- Holds 0.5 litre of calf milk while a blade below stirs it at 2,800 rpm. The farmer wants to see the milk.
- Datum: jar axis and the top of the mixer's base.
- Base: spigot of 88 diameter and 12 high over a shoulder, with an 83 × 3 O-ring 6 below the top. Its sump is 70 across.
- From above come powder (38 tube, 21 behind the axis) and four small tubes, each 35 from the axis. These end 235 up and need a 20 mm air gap over the rim.
- Wall 67 behind the axis; a door curves past about 70 in front.
- Comes off forwards by hand, without tools, for cleaning.
- Milk at 42 °C, detergent at 60 °C. 800 a year.

Seeing the milk means a clear wall, and sealing on an O-ring means an accurate one. Injection moulding in copolyester gives both, and 800 a year can carry a simple two-part mould.

The jar is an octagon, 96 across at the floor and 118 at the mouth. The taper of almost 3° lets it leave the mould, and the flats brake the swirl. It is 215 high, just under the air gap. That makes 1.8 litres, so half a litre has room to climb while stirred. The mouth catches all five streams, which stay within 40 of the axis.

Below the floor a round skirt 11.5 long slides over the spigot. It squeezes the O-ring by about 0.5, and its flared lip leads it on. A lift of 13 frees the jar, still below the tubes. Walls are 2.5, the floor is 3, and its opening matches the sump. How the plastic stands detergent at 60 °C is to be tested.

The part in build123d (millimetres):

```python
"""Mixer jar."""

import math
from build123d import *

PX, NX, PY, NY, PZ, NZ = (Vector(v) for v in ((1, 0, 0), (-1, 0, 0), (0, 1, 0), (0, -1, 0), (0, 0, 1), (0, 0, -1)))
CUT = Mode.SUBTRACT
SUMP = 70
JAR_LOW, JAR_WIDE, JAR_HEIGHT, JAR_WALL, JAR_FLOOR = 96, 118, 215, 2.5, 3
JAR_SPIGOT = 44
JAR_SKIRT = 11.5


def at(point, way=PZ, x=None):
    """The place whose z axis points along way."""
    return Location(Plane(origin=point, x_dir=x, z_dir=way))


def spots(way, *points):
    """Places of holes: a point on each hole's axis, and the way that the axis points."""
    return [(Vector(p), way) for p in points]


def holes(seats, d, reach=10):
    with Locations(*(at(p, way) for p, way in seats)):
        Cylinder(d / 2, 2 * reach, mode=CUT)


def outline(points):
    """A polygon; a third number rounds that corner."""
    with BuildSketch() as sketch:
        Polygon(*(p[:2] for p in points), align=None)
        for p in points:
            if len(p) > 2 and p[2]:
                fillet(sketch.vertices().sort_by_distance((p[0], p[1], 0))[0], p[2])
    return sketch.sketch


def lathe(profile, mode=Mode.ADD):
    """Revolves a closed profile of (radius, z) about z."""
    revolve(Plane.XZ * outline(profile), Axis.Z, mode=mode)


def jar_body(inset, low):
    lean = math.degrees(math.atan((JAR_WIDE - JAR_LOW) / 2 / JAR_HEIGHT))
    with BuildPart() as body:
        with BuildSketch(Plane.XY.offset(JAR_HEIGHT)) as mouth:
            RegularPolygon(JAR_WIDE / 2 - inset, 8, major_radius=False, rotation=22.5)
            fillet(mouth.vertices(), 20 - inset)
        extrude(amount=low - JAR_HEIGHT, taper=lean)
        fillet(body.faces().sort_by(Axis.Z)[0].edges(), 4 - inset)
    return body.part


def jar_outside():
    r = JAR_SPIGOT + 0.1
    with BuildPart() as body:
        add(jar_body(0, 0))
        lathe([(r, JAR_FLOOR), (r, 0), (r + 0.15, 1.5 - JAR_SKIRT), (r + 0.8, -JAR_SKIRT), (r + JAR_WALL, -JAR_SKIRT), (r + JAR_WALL + 0.25, JAR_FLOOR)])
    return body.part


with BuildPart() as jar:
    add(jar_outside())
    add(jar_body(JAR_WALL, JAR_FLOOR), mode=CUT)
    holes(spots(PZ, (0, 0, 0)), SUMP)

result = jar.part
```
